A motor's stator is made of twelve separate wound teeth. At the front, something must hold them in a circle until a hot housing is slid over them. It then stays in the motor.

1. Each tooth has a 1.2 mm hole along its length, on a 60.4 mm circle, every 30 degrees. The datum is the teeth's front face.
2. The plastic end caps of the coils fill the face out to a radius of 30 mm. Round each hole they leave a cut-out of 1 mm radius.
3. The housing's bore is 64 mm and must not be touched.
4. The next part lies 9 mm in front of the face.
5. The housing goes on at 180 °C; in service the winding reaches 120 °C. The stator is varnished with this part in place.
6. It carries only handling forces.
7. 10,000 a year are needed.

Between the end caps at 30 mm and the bore at 32 mm only a narrow band is free. I use it for a ring from 30.1 to 31.3 mm radius, 3 mm high, which clears the bore by 0.7 mm.

The holes lie at 30.2 mm, almost on the ring's inner edge, so a peg there would be only half supported. A round lug, 1.8 mm across, backs each peg and fits the caps' cut-outs with 0.1 mm to spare.

The twelve pegs are 1.1 mm thick and 3 mm long, with chamfered tips so that all of them find their holes at once. The 0.1 mm of play lets the teeth close up against each other; the varnish then fixes the ring.

Glass-filled PA6 is stiff enough for such thin pegs and stands the heat. Ring, lugs and pegs come out of one straight-pull mould.

CAD program (OpenSCAD, mm):

```openscad
// Retaining ring.

$fn = 96;

TEETH = 12;
PEG_CIRCLE = 60.4;
PEG_D = 1.2;
PEG_LENGTH = 3;
PEG_PLAY = 0.1;
PEG_LUG_D = 1.8;
PEG_CHAMFER = 0.25;
RING_RADII = [30.1, 31.3];
RING = 3;
DRAFT = 1;
eps = 0.01;

function lean(height, degrees = DRAFT) = height * tan(degrees);

// Both walls lean into the ring as they rise.
module ring_body() {
    rotate_extrude($fn = 360)
        polygon([
            [RING_RADII[0], 0],
            [RING_RADII[1], 0],
            [RING_RADII[1] - lean(RING), RING],
            [RING_RADII[0] + lean(RING), RING]
        ]);
}

// Peg under the ring, chamfered at its tip.
module peg() {
    r = (PEG_D - PEG_PLAY) / 2;
    rotate_extrude()
        polygon([
            [0, -PEG_LENGTH],
            [r - PEG_CHAMFER, -PEG_LENGTH],
            [r, -PEG_LENGTH + PEG_CHAMFER],
            [r, eps],
            [0, eps]
        ]);
}

union() {
    ring_body();
    for (i = [0 : TEETH - 1])
        rotate([0, 0, i * 360 / TEETH])
            translate([PEG_CIRCLE / 2, 0, 0]) {
                cylinder(r1 = PEG_LUG_D / 2, r2 = PEG_LUG_D / 2 - lean(RING), h = RING);
                peg();
            }
}
```
